This is the screw of a folding corkscrew, which is turned into a cork 38 to 49 mm long in an 18 mm bore and then pulled. It hinges on a 2.5 mm pin between walls 4.05 mm apart, where a flat spring, its face 3.0 mm from the pin's axis and free to lift 0.8 mm, must hold it both folded and square to the handle; folded, it has 74 mm of length from the pin, and lies between the handle, 3.8 mm to one side of the pin, and a lever, 8 mm to the other, whose cheeks stand 8.85 mm apart. The handle's walls enclose it up to 20.4 mm from the pin, so the coil must start beyond that; from 66 mm on they come forward again, and the point must lie between them. It should bite 40 mm deep, bear 400 N along its axis, 600 N once, and 35 N sideways at its point, and resist wine and washing; the yearly need is 200,000.

The hinge wants a flat block and the cork wants a thin helix, so I butt-weld wire to a flat bar, both stainless 420, and harden them as one to 52 HRC.

The tang is 4 mm thick and 6 mm wide. Its square end gives the spring two flats, 3 mm from the pin, and its rounded corners lift the spring by 0.7 mm between them.

Four and a half turns at 8.9 mm pitch give the 40 mm of bite. The coil has an open core and is 8.6 mm across, which just fits between the lever's cheeks. The wire leaves it in a short bend and ends in a 5 mm needle.

The shank stands 4.0 mm off the coil's axis. At 600 N this bends 2.8 mm wire to about 1,210 MPa with tension, against a yield near 1,400 MPa.

A 3.8 mm collar strengthens the weld. It runs into the wire at R0.5, because 35 N at the point already gives about 910 MPa there before any notch effect.

The model, in FreeCAD:

```python
"""Worm."""

import FreeCAD as App
import Part
from FreeCAD import Vector
from math import atan2, degrees, hypot, sqrt

X, Y, Z = Vector(1, 0, 0), Vector(0, 1, 0), Vector(0, 0, 1)

PIVOT_RIVET = (2.5, 3.4, 0.6, 0.45)  # raised countersunk heads
PLAY = 0.1
PIVOT_HOLE = PIVOT_RIVET[0] + PLAY
TANG_T = 4
WIRE, COIL_R, PITCH, TURNS = 2.8, 2.9, 8.9, 4.5
COIL_OFFSET = 2.6
SHANK, SHANK_BEND = 21.9, WIRE
SHANK_X, COIL_START = hypot(COIL_R, SHANK_BEND) - COIL_OFFSET, degrees(atan2(SHANK_BEND, COIL_R))
COIL = App.Placement(Vector(-COIL_OFFSET, 0, SHANK + SHANK_BEND), App.Rotation(Z, COIL_START))
COIL_TRIM = 0.015  # the share of the coil that each end gives up to its bend
TANG_W, TANG_R, TANG_LEAN = 6, 1.3, 2  # its square end is the cam
TANG_L, TAPER_L = 12, 5  # from the pivot to the weld; the last of it tapers to a square
COLLAR_D, COLLAR_H = 3.8, 1.5  # upset on the wire, so that the weld is stronger than the wire
COLLAR_R = (COLLAR_D - WIRE) / 2  # a full radius blends the collar into the wire
POINT_DIVE, POINT_L, POINT_TIP = 45, 5, 0.2  # its slope to the turns, the needle's length, its diameter at the tip
POINT_BEND = (
    COIL
    * App.Placement(Vector(0, 0, 0), App.Rotation(Z, 360 * TURNS))
    * App.Placement(Vector(COIL_R, 0, PITCH * TURNS), App.Rotation(Y, POINT_DIVE))
)
POINT = POINT_BEND.multVec(Vector(-SHANK_BEND, SHANK_BEND, 0))
POINT_DIR = POINT_BEND.Rotation.multVec(-X)


def bend(start, start_tangent, end, end_tangent):
    reach = start.distanceToPoint(end) / 3
    curve = Part.BezierCurve()
    curve.setPoles([start, start + start_tangent * reach, end - end_tangent * reach, end])
    return curve.toShape()


half, weld = TANG_W / 2, Vector(SHANK_X, 0, TANG_L)
helix = Part.makeHelix(PITCH, (1 - 2 * COIL_TRIM) * PITCH * TURNS, COIL_R)
helix.Placement = COIL * App.Placement(
    Vector(0, 0, COIL_TRIM * PITCH * TURNS), App.Rotation(Z, COIL_TRIM * 360 * TURNS)
)
coil = helix.Edges[0]
lead = bend(
    Vector(SHANK_X, 0, SHANK),
    Z * 1.3,
    coil.valueAt(coil.FirstParameter),
    coil.tangentAt(coil.FirstParameter),
)
dive = bend(
    coil.valueAt(coil.LastParameter),
    coil.tangentAt(coil.LastParameter),
    POINT,
    POINT_DIR * 1.3,
)

outline = [(-half, -half), (half, -half), (half, TANG_L), (half - TANG_T, TANG_L), (-half, TANG_L - TAPER_L)]
tang = Part.Face(
    Part.makePolygon([Vector(x, -TANG_T / 2, z) for x, z in outline + outline[:1]])
).extrude(Vector(0, TANG_T, 0))
corners = [
    e
    for e in tang.Edges
    if abs(e.tangentAt(e.FirstParameter).y) > 0.9 and e.CenterOfMass.z < -half + 0.01
]
tang = tang.makeFillet(TANG_R, corners)
tang = tang.cut(Part.makeCylinder(PIVOT_HOLE / 2, TANG_T + 2, Vector(0, -TANG_T / 2 - 1, 0), Y))
tang.rotate(Vector(0, 0, 0), Y, TANG_LEAN)

bottom = weld + Vector(0, 0, -COLLAR_H - COLLAR_R)
bottom_rim = weld + Vector(COLLAR_D / 2, 0, -COLLAR_H - COLLAR_R)
top_rim = weld + Vector(COLLAR_D / 2, 0, COLLAR_H)
blend = weld + Vector(COLLAR_D / 2 - COLLAR_R * sqrt(0.5), 0, COLLAR_H + COLLAR_R * (1 - sqrt(0.5)))
neck = weld + Vector(WIRE / 2, 0, COLLAR_H + COLLAR_R)
top = weld + Vector(0, 0, COLLAR_H + COLLAR_R)
profile = Part.Wire(
    [
        Part.LineSegment(bottom, bottom_rim).toShape(),
        Part.LineSegment(bottom_rim, top_rim).toShape(),
        Part.Arc(top_rim, blend, neck).toShape(),
        Part.LineSegment(neck, top).toShape(),
        Part.LineSegment(top, bottom).toShape(),
    ]
)
collar = Part.Face(profile).revolve(weld, Z, 360)
shank = Part.makeCylinder(WIRE / 2, SHANK - TANG_L, weld)

worm = tang.fuse(collar).fuse(shank)
for path in (lead, coil, dive):
    start = path.FirstParameter
    section = Part.Wire(Part.makeCircle(WIRE / 2, path.valueAt(start), path.tangentAt(start)))
    worm = worm.fuse(Part.Wire(path).makePipeShell([section], True, path is coil))
needle = Part.makeCone(WIRE / 2, POINT_TIP / 2, POINT_L, POINT, POINT_DIR)

result = worm.fuse(needle)
Part.show(result)
```
